The gear chamber in a dividing head's body, 128 mm across, opens into a round recess 152 mm in diameter and 8 mm deep; this part closes it and carries the inner end of the hand-cranked shaft on the recess's axis. That shaft has a 12 mm pilot and a gear of 51 mm tip diameter whose underside runs 1 mm above the body's end face, and its teeth push sideways with about 100 N; the 26 mm hub of a worm's gear also passes through, 48 mm from the shaft, and must be free to move out to 52.5 mm and 0.8 mm sideways. Oil is given once a day, and 600 pieces are made a year.

A lid and a small bearing are wanted in one piece. Cast iron serves for both, since an oiled steel pilot runs in it at this load without a separate bush. The part is round, so it is turned from a slice of bar and then drilled.

The disc is 151.9 mm in diameter and 8 mm thick, which fills the recess. A boss of 24 mm stands about 1 mm proud in the middle. The gear rests on it with 0.04 mm of play, so its teeth do not rub on the disc. The boss also brings the 12 mm bore to 9 mm length, 8 mm of it between the chamfers: 100 / (12 × 8) = 1 MPa.

The hub of the worm's gear gets a 36 mm hole, which leaves at least 2 mm round it in both positions. Three countersunk M5 screws on a 140 mm circle reach the 12 mm rim between chamber and recess.

The model, in FreeCAD:

```python
"""Bearing plate.

z runs outwards along the shaft's axis, with the body's end face at z = 88; the worm's gear lies towards -x.
"""

import math
import FreeCAD as App
import Part
from FreeCAD import Vector

RUN = 0.04
END_PLAY = 0.1
EDGE = 0.5
SINK_D = 11.6
BODY_END = 88
LID_D, LID_Z, LID_SCREW_R, LID_HOLE, PILOT_D = 152, 80, 70, 36, 12
CENTRES = 48
SPUR_Z = 89
THROW = 3
THROW_AT = -50


def polar(r, angle):
    return r * math.cos(math.radians(angle)), r * math.sin(math.radians(angle))


def circle_of(r, count, start=0):
    return [polar(r, start + 360 * k / count) for k in range(count)]


def rod(d, start, end, x=0, y=0):
    return Part.makeCylinder(d / 2, end - start, Vector(x, y, start))


WORM_IN_SLEEVE = polar(THROW, THROW_AT)
SLEEVE_AT = (-CENTRES - WORM_IN_SLEEVE[0], -WORM_IN_SLEEVE[1])

lid_r = (LID_D - END_PLAY) / 2
boss_r = 24 / 2
pilot_r = PILOT_D / 2
top = SPUR_Z - RUN

# The half section through points (radius, z)
line = [
    (lid_r - EDGE, LID_Z),
    (lid_r, LID_Z + EDGE),
    (lid_r, BODY_END - EDGE),
    (lid_r - EDGE, BODY_END),
    (boss_r, BODY_END),
    (boss_r, top - EDGE),
    (boss_r - EDGE, top),
    (pilot_r + EDGE, top),
    (pilot_r, top - EDGE),
    (pilot_r, LID_Z + EDGE),
    (pilot_r + EDGE, LID_Z),
]
points = [Vector(r, 0, z) for r, z in line]
section = Part.Face(Part.makePolygon(points + points[:1]))
lid = section.revolve(Vector(0, 0, 0), Vector(0, 0, 1), 360)

lid = lid.cut(rod(LID_HOLE, LID_Z - 1, BODY_END + 1, SLEEVE_AT[0]))

for x, y in circle_of(LID_SCREW_R, 3):
    # A 90 degree countersink is as deep as its radius
    sink = Part.makeCone(SINK_D / 2, 0, SINK_D / 2, Vector(x, y, BODY_END), Vector(0, 0, -1))
    lid = lid.cut(rod(5.5, LID_Z - 1, BODY_END + 1, x, y)).cut(sink)

result = lid
Part.show(result)
```
